- Sits under a small motor in a toy quadcopter, so that the can is held without rattle whatever its length.
- Datum: the flat floor of the motor's cup, on the motor's axis.
- A lip holds the can's top down at 17.4 mm above the floor. Cans are 7 mm across and 16 to 16.5 mm long, so 0.9 to 1.4 mm is left below.
- Free floor: a circle of 3.4 mm radius, less everything beyond 0.4 mm inboard of the axis, where two leads leave the can.
- Knocks and propeller fitting push the can down with up to 8 N, shared with the cup's gripping ribs.
- It must stay put while the motor is pressed in from above.
- 400,000 a year.

The gap varies by 0.5 mm from can to can, more than a rigid spacer could take. Self-adhesive foam, 2 mm thick, fills it: it is squeezed to 1.4 mm under a short can and to 0.9 mm under a long one, so it always pushes the can up against the lip.

The pad is 3 mm long in the inboard direction and 4 mm wide, with 1 mm corners. Set 1.3 mm outboard of the axis, it stays inside the round floor and ends 0.2 mm inboard, clear of the leads.

At 400,000 a year it is die cut from strip, and its adhesive holds it while the motor goes in. Over its 11 mm², 8 N would be 0.7 MPa and press soft foam almost flat, so it relies on the ribs for part of a hard knock.

The model, in FreeCAD:

```python
"""Motor cushion. Self-adhesive foam on the cup's floor: it takes up the can's length and cushions a blow on the hub.

The origin is the middle of its underside, which lies on the cup's floor 1.3 mm outboard of the motor's axis; X runs along the arm.
"""

import FreeCAD as App
import Part
from FreeCAD import Vector

CUSHION_L = 3
CUSHION_W = 4
CUSHION_T = 2
PAD_R = 1

cushion = Part.makeBox(CUSHION_L, CUSHION_W, CUSHION_T, Vector(-CUSHION_L / 2, -CUSHION_W / 2, 0))
upright = [e for e in cushion.Edges if e.BoundBox.ZLength > CUSHION_T / 2]
cushion = cushion.makeFillet(PAD_R, upright)

result = cushion
Part.show(result)
```
